Needed: the upright on the free side of a cage door, 15,000 a year. Measured from its mid-length, it meets the door's top and bottom rails, of 12 mm square tube, with their middle lines 216.1 mm up and down, and the corners must be closed. A latch is screwed to its front by two blind M3 nuts at 28.1 mm above and 29.9 mm below. Each nut is 5 mm across, reaches 9 mm in, and takes a screw that reaches 10.2 mm in. Flat cross wires are welded to its inner side at mid-length and 110 mm above and below. Shutting the door can put 30 N on it at the latch. It is coated after welding and wiped with water in use.

The screws decide the depth. A 12 mm square tube with a 1 mm wall leaves 11 mm from its front face to the inside of its back wall, so a screw that reaches 10.2 mm just stays clear. It also matches the rails, and 45 degree mitres at both ends close the corners. The long side measures 444.2 mm.

The two 5.2 mm holes go through the front wall only. A blind nut grips by closing behind a single wall, and the back stays whole. They are drilled in a jig after sawing.

The weakest section is at a nut hole. With 30 N at the latch and the ends taken as free to turn, the moment there is about 2,800 Nmm; on 97 mm³ that is under 30 MPa, far below the 235 MPa of mild steel.

CAD program (CadQuery, mm):

```python
"""Latch stile."""

import cadquery as cq

SIDES = (1, -1)                                         # above, then below
TUBE, TUBE_CORNER = 12, 1.5
WALL = 1
RIVET_NUT_D = 5.2
NUT_H = 4.2
WASHER_T = 1.6
PIVOT_GAP = 7                                           # between the two tubes: nut, washer and end play
SILL_Z = 845
HEADER_Z = 1314
DOOR_Z0, DOOR_Z1 = SILL_Z + TUBE + NUT_H + WASHER_T, HEADER_Z - TUBE - PIVOT_GAP
LATCH_Z = 1078
LATCH_SCREW = 29

LATCH_HOLES = [(0, LATCH_Z - (DOOR_Z0 + DOOR_Z1) / 2 + s * LATCH_SCREW) for s in SIDES]


def square_tube(size, length):
    bore = size - 2 * WALL
    outside = cq.Workplane("XY").box(size, size, length).edges("|Z").fillet(TUBE_CORNER)
    inside = cq.Workplane("XY").box(bore, bore, length + 2).edges("|Z").fillet(TUBE_CORNER - WALL)
    return outside.cut(inside)


def drill(tube, holes, size):
    """Holes for the rivet nuts, through the front wall (at +y) only."""
    drills = cq.Workplane("XZ").pushPoints(holes).circle(RIVET_NUT_D / 2).extrude(-(size + 2))
    return tube.cut(drills)


length = DOOR_Z1 - DOOR_Z0 + TUBE
size = TUBE

# Both ends mitred at 45 degrees, the long side at +x
middle = (length - size) / 2
mitred = (
    cq.Workplane("XZ")
    .polyline([
        (-size, -(middle - size)),
        (size, -(middle + size)),
        (size, middle + size),
        (-size, middle - size),
    ])
    .close()
    .extrude(size, both=True)
)

tube = square_tube(size, length).intersect(mitred)

result = drill(tube, LATCH_HOLES, size)
```
